It closes the rear of a floor vehicle, 1,000 × 700 mm. Heights are from the floor; angles are about the end arc's centre, positive to the right from outside.

- Outline, set by floor plate and cover: end arc R1,000, corners R60, a flat facet at 48° on each corner.
- Cover the sides from 24 mm to at least 195 mm, and end at seams 215 mm from the vehicle's middle.
- M5 threads: 13 mm from each seam at 60 and 160 high; at ±8°, 50 high.
- Scanner view: 500 mm wide, 77 to 123 high; a floor, a roof and two side walls of 3 mm aluminium are welded in behind its slot.
- Charging block: 124 × 29 mm at 0°, 148.5 high.
- Control pod: 120 × 62 mm at 8.6°, 160 high; four 3 mm screws at ±3.9° and ±15 mm from there.
- Display 48 mm at −6.5°, sounder 28 mm at −10.5°, both 162 high; 5 mm cable hole at −5°, 32 high.
- Lamp pods: D-shaped, R51, mid-facet, 112 high; 3 mm screws on 84 × 116 mm.
- 200 a year.

The outline bends in one direction only, so a flat blank can be cut with every opening in it and then rolled. No press tool is needed, which suits 200 a year. I use 3 mm of 5052 aluminium, which rolls to the 60 mm corners. Only 5.4 mm of metal is left between the scanner's slot and the control pod's window, so the end stands stiff between its fixings only once the slot's floor, roof and walls are welded in.

The lamp pods sit on the flat facets, so their openings stay true after rolling. They have 0.6 mm of play all round, as has the control pod's window above and below. The scanner's slot runs on into the corner arcs and is about 503 mm wide, 46 high.

The rim is at 200 mm across the end, which leaves 8 mm of metal above the control pod's window. It climbs along each facet to 212 mm at the sides. The shell stops 0.5 mm short of each seam, for a visible joint of even width. Holes of 5.5 mm take the M5 screws, and 3.4 mm holes those of the pods.

CAD program (CadQuery, mm):

```python
"""Rear shell, drawn as if it stood at the vehicle's front, with its end (the nose) toward -y.

The origin is on the floor in the vehicle's middle; turn the shell by 180 degrees about z to bring it to the rear.
"""

from math import cos, radians, sin
import cadquery as cq

LENGTH, WIDTH = 1000, 700
NOSE_R, NOSE_ANGLE, NOSE_FLAT = 1000, 13, 4
CORNER_R, FACET_ANGLE = 60, 48
SHELL_T = 3
SHELL_Z = 24
SHELL_TOP = 200
EAR_TOP = 212
EAR_RAMP = (-22, 22)  # along the facet, where the rim climbs to the ear
SEAM_Y, SEAM_GAP = 215, 1
SHELL_SCREW_Y, SHELL_SCREW_Z = 13, (60, 160)  # from the seam
TAB_ANGLE = 8
TAB_SCREW_Z = 50
SLOT_Z, SLOT_H, SLOT_END_ANGLE = 77, 46, 37
WINDOW_ANGLE, WINDOW_Z = 3.6, (133, 164)
STRIP_LEAD = (-5, 32)  # angle and height of the lead's hole
REAR_POD, REAR_DISPLAY, REAR_SOUNDER = (8.6, 160), (-6.5, 162), (-10.5, 162)  # angle, height
DISPLAY = (56, 4, 48, 30)
SOUNDER = (36, 5, 28, 30)
PANEL_PLAY = 0.5
POD_Z = 112
POD_R = 51
POD_CORNER = 16
POD_PLAY = 0.6
POD_SCREWS = (84, 116)
TAIL_POD = (120, 62)
TAIL_ANGLE = 3.5
TAIL_SCREW_ANGLE = 3.9
TAIL_SCREW_Z = 15
CLEAR = {3: 3.4, 4: 4.5, 5: 5.5, 6: 6.6, 8: 9, 10: 11}
SIDES = (1, -1)


def polar(radius, angle, centre=(0, 0)):
    return centre[0] + radius * cos(radians(angle)), centre[1] + radius * sin(radians(angle))


def grid(size, centre=(0, 0)):
    """The four corners of a hole pattern."""
    return [(centre[0] + a * size[0] / 2, centre[1] + b * size[1] / 2) for b in (-1, 1) for a in (-1, 1)]


def mirrored(half):
    return half + [(-x, y) for x, y in reversed(half)]


NOSE_CENTRE = (0, NOSE_R - LENGTH / 2)
FIRST_CENTRE = polar(NOSE_FLAT, NOSE_ANGLE, polar(NOSE_R - CORNER_R, NOSE_ANGLE - 90, NOSE_CENTRE))
FACET_L = (WIDTH / 2 - CORNER_R - FIRST_CENTRE[0]) / cos(radians(FACET_ANGLE))
SECOND_CENTRE = polar(FACET_L, FACET_ANGLE, FIRST_CENTRE)
FACET_MIDDLE = polar(FACET_L / 2, FACET_ANGLE, polar(CORNER_R, FACET_ANGLE - 90, FIRST_CENTRE))


def on_nose(angle, z):
    """A plane on the outer face of the nose arc; z points outward and y up."""
    return cq.Plane(
        origin=(*polar(NOSE_R, angle - 90, NOSE_CENTRE), z),
        xDir=(*polar(1, angle), 0),
        normal=(*polar(1, angle - 90), 0),
    )


def on_facet(side, z=POD_Z):
    """The middle of a corner facet; z points outward and x toward the vehicle's side."""
    out, along = polar(1, FACET_ANGLE - 90), polar(1, FACET_ANGLE)
    return cq.Plane(
        origin=(side * FACET_MIDDLE[0], FACET_MIDDLE[1], z),
        xDir=(side * along[0], along[1], 0),
        normal=(side * out[0], out[1], 0),
    )


def body_plan(inset):
    """The body's outline in plan from the nose to the seam, set in from the outer face of the shells."""
    nose, corner = NOSE_R - inset, CORNER_R - inset
    first = [polar(corner, a - 90, FIRST_CENTRE) for a in (NOSE_ANGLE, (NOSE_ANGLE + FACET_ANGLE) / 2, FACET_ANGLE)]
    second = [polar(corner, a - 90, SECOND_CENTRE) for a in (FACET_ANGLE, (FACET_ANGLE + 90) / 2, 90)]
    tip, shoulder = polar(nose, -90, NOSE_CENTRE), polar(nose, NOSE_ANGLE - 90, NOSE_CENTRE)
    seam = -SEAM_Y - SEAM_GAP / 2
    a, b, c, d, e, f, g, h, i, j, k, l, m, n = mirrored([shoulder, *first, *second])
    return (
        cq.Workplane("XY", origin=(0, 0, SHELL_Z))
        .moveTo(*a)
        .lineTo(*b)
        .threePointArc(c, d)
        .lineTo(*e)
        .threePointArc(f, g)
        .lineTo(g[0], seam)
        .lineTo(h[0], seam)
        .lineTo(*h)
        .threePointArc(i, j)
        .lineTo(*k)
        .threePointArc(l, m)
        .lineTo(*n)
        .threePointArc(tip, a)
        .close()
    )


def pod_face(plane, grow=0):
    """The D-shaped face of a corner pod."""
    r, corner = POD_R + grow, POD_CORNER + grow
    return (
        cq.Workplane(plane)
        .moveTo(0, -r)
        .lineTo(r - corner, -r)
        .tangentArcPoint((corner, corner))
        .lineTo(r, r - corner)
        .tangentArcPoint((-corner, corner))
        .lineTo(0, r)
        .threePointArc((-r, 0), (0, -r))
        .close()
    )


TAIL_SCREWS = grid((2 * TAIL_SCREW_ANGLE, 2 * TAIL_SCREW_Z), REAR_POD)
REAR_HOLES_IN_NOSE = [(*REAR_DISPLAY, DISPLAY[2] + PANEL_PLAY), (*REAR_SOUNDER, SOUNDER[2] + PANEL_PLAY), *[(*at, CLEAR[3]) for at in TAIL_SCREWS]]
COMMON_HOLES_IN_NOSE = [(TAB_ANGLE, TAB_SCREW_Z, CLEAR[5]), (-TAB_ANGLE, TAB_SCREW_Z, CLEAR[5]), (*STRIP_LEAD, 5)]
FRONT_WINDOWS = [(-WINDOW_ANGLE, WINDOW_ANGLE, *WINDOW_Z)]
REAR_WINDOWS = [*FRONT_WINDOWS, (REAR_POD[0] - TAIL_ANGLE, REAR_POD[0] + TAIL_ANGLE, *[REAR_POD[1] - side * (TAIL_POD[1] / 2 + POD_PLAY) for side in SIDES])]

ear = EAR_TOP - SHELL_TOP
shell = body_plan(0).extrude(EAR_TOP - SHELL_Z).cut(body_plan(SHELL_T).extrude(EAR_TOP - SHELL_Z))

# the rim is lower across the nose
shell = shell.cut(
    cq.Workplane("XY", origin=(0, -LENGTH / 2, SHELL_TOP))
    .box(2 * (FACET_MIDDLE[0] - 25), LENGTH / 4, ear, centered=(True, True, False))
)

for side in SIDES:
    ramp = (
        cq.Workplane(on_facet(side, SHELL_TOP))
        .polyline([(-FACET_L / 2, 0), (EAR_RAMP[0], 0), (EAR_RAMP[1], side * ear), (-FACET_L / 2, side * ear)])
        .close()
        .extrude(2 * SHELL_T, both=True)
    )
    pod = pod_face(on_facet(side), POD_PLAY).extrude(2 * SHELL_T, both=True)
    pod_screws = (
        cq.Workplane(on_facet(side))
        .pushPoints(grid(POD_SCREWS))
        .circle(CLEAR[3] / 2)
        .extrude(2 * SHELL_T, both=True)
    )
    shell = shell.cut(ramp).cut(pod).cut(pod_screws)

shell = shell.cut(
    cq.Workplane("YZ")
    .pushPoints([(-SEAM_Y - SHELL_SCREW_Y, z) for z in SHELL_SCREW_Z])
    .circle(CLEAR[5] / 2)
    .extrude(WIDTH, both=True)
)

for angle, z, size in COMMON_HOLES_IN_NOSE + REAR_HOLES_IN_NOSE:
    shell = shell.cut(cq.Workplane(on_nose(angle, z)).circle(size / 2).extrude(-2 * SHELL_T))

for *angles, sill, head in REAR_WINDOWS:
    shell = shell.cut(
        cq.Workplane("XY", origin=(0, 0, sill))
        .polyline([NOSE_CENTRE, *[polar(NOSE_R + 20, a - 90, NOSE_CENTRE) for a in angles]])
        .close()
        .extrude(head - sill)
    )

shell = shell.cut(
    cq.Workplane("XY", origin=(0, 0, SLOT_Z))
    .polyline(mirrored([polar(3 * CORNER_R, SLOT_END_ANGLE - 90, FIRST_CENTRE), FIRST_CENTRE]))
    .close()
    .extrude(SLOT_H)
)

result = shell
```
